We need a housing that carries a robot's wheel axle, so that the gearbox shaft sees torque only. Datum: the gearbox's flange face, z outward along the axle.

- Gearbox: 80 mm square flange, pilot 40 across and 3 high, four M5 threads at the corners of a square on a 94 mm circle.
- A 4 mm bracket with a 45 mm hole clamps against the housing at z 10, under the same bolts.
- Two 6202 bearings (15 x 35 x 11) sit side by side from z 34 to 56. They go in from the gearbox end, and so does the axle, which is 25 across up to z 32.
- A 20 x 35 x 7 lip seal goes in from outside and ends at z 65.
- The wheel's web turns from z 66.

The wheel's plane is at z 64. It carries 150 N, and 450 N in a bump. Expect rain and grit. We build 60 a year.

Bearings, pilot and seal must share one axis, so this is a turned part in 6061-T6. The square flange and its four 5.5 mm holes are milled afterwards.

The flange is 10 mm thick and matches the gearbox's 80 mm square. The barrel is 44 mm across, which passes the bracket's 45 mm hole, and ends at z 65, 1 mm short of the web.

The 35 mm H7 seat holds both bearings between a 2 mm shoulder at z 56 and a circlip groove, 37 across, that ends at z 34. The shoulder also stops the seal from the other side. Ahead of the seat the bore opens to 36 mm, so the bearings slide in freely and the 25 mm axle clears.

A bump bends the barrel's root with 450 x 54 = 24 N m. On a 44/36 mm tube that is about 5 MPa, so the wall could be set by the bearings and not by strength.

The model, in CadQuery:

```python
"""Bearing housing. Piloted on the gearbox; two bearings lie in an H7 bore between its shoulder and a circlip, the lip seal outside them"""

import cadquery as cq

FLANGE = 80
FLANGE_R = 8
BOLT_CIRCLE = 94
PILOT_D = 40
FLANGE_T, BARREL_D, HOUSING_L, BEARING_D, BEARING_W = 10, 44, 65, 35, 11  # 6202 bearings
SEAT_AT = 34
SHOULDER_L = 2
CLIP_GROOVE = (37, 1.6)


def turned(profile):
    """A round piece, from the (diameter, z) corners of its half section."""
    return (
        cq.Workplane("XZ")
        .polyline([(d / 2, z) for d, z in profile])
        .close()
        .revolve(360, (0, 0, 0), (0, 1, 0))
    )


SEAT_END = SEAT_AT + 2 * BEARING_W
HOUSING_OUTSIDE = [(BARREL_D - 2, HOUSING_L), (BARREL_D, HOUSING_L - 1), (BARREL_D, FLANGE_T)]
HOUSING_BORE = [(PILOT_D + 1, 0), (PILOT_D, 0.5), (PILOT_D, 4), (BEARING_D + 1, 4), (BEARING_D + 1, SEAT_AT - 7), (BEARING_D, SEAT_AT - 5), (BEARING_D, SEAT_END), (30, SEAT_END)]
SEAL_BORE = [(BEARING_D + 1, HOUSING_L), (BEARING_D, HOUSING_L - 1), (BEARING_D, SEAT_END + SHOULDER_L), (30, SEAT_END + SHOULDER_L)]

flange = (
    cq.Workplane("XY")
    .box(FLANGE, FLANGE, FLANGE_T, centered=(True, True, False))
    .edges("|Z")
    .fillet(FLANGE_R)
    .faces(">Z")
    .workplane()
    .polarArray(BOLT_CIRCLE / 2, 45, 360, 4)
    .hole(5.5)
)
barrel = turned([(0, HOUSING_L), *HOUSING_OUTSIDE, (0, FLANGE_T)])
bore = turned([(0, 0), *HOUSING_BORE, *SEAL_BORE[::-1], (0, HOUSING_L)])
clip_groove = (
    cq.Workplane("XY", origin=(0, 0, SEAT_AT - CLIP_GROOVE[1]))
    .circle(CLIP_GROOVE[0] / 2)
    .extrude(CLIP_GROOVE[1])
)

housing = flange.union(barrel).cut(bore).cut(clip_groove)

result = housing
```
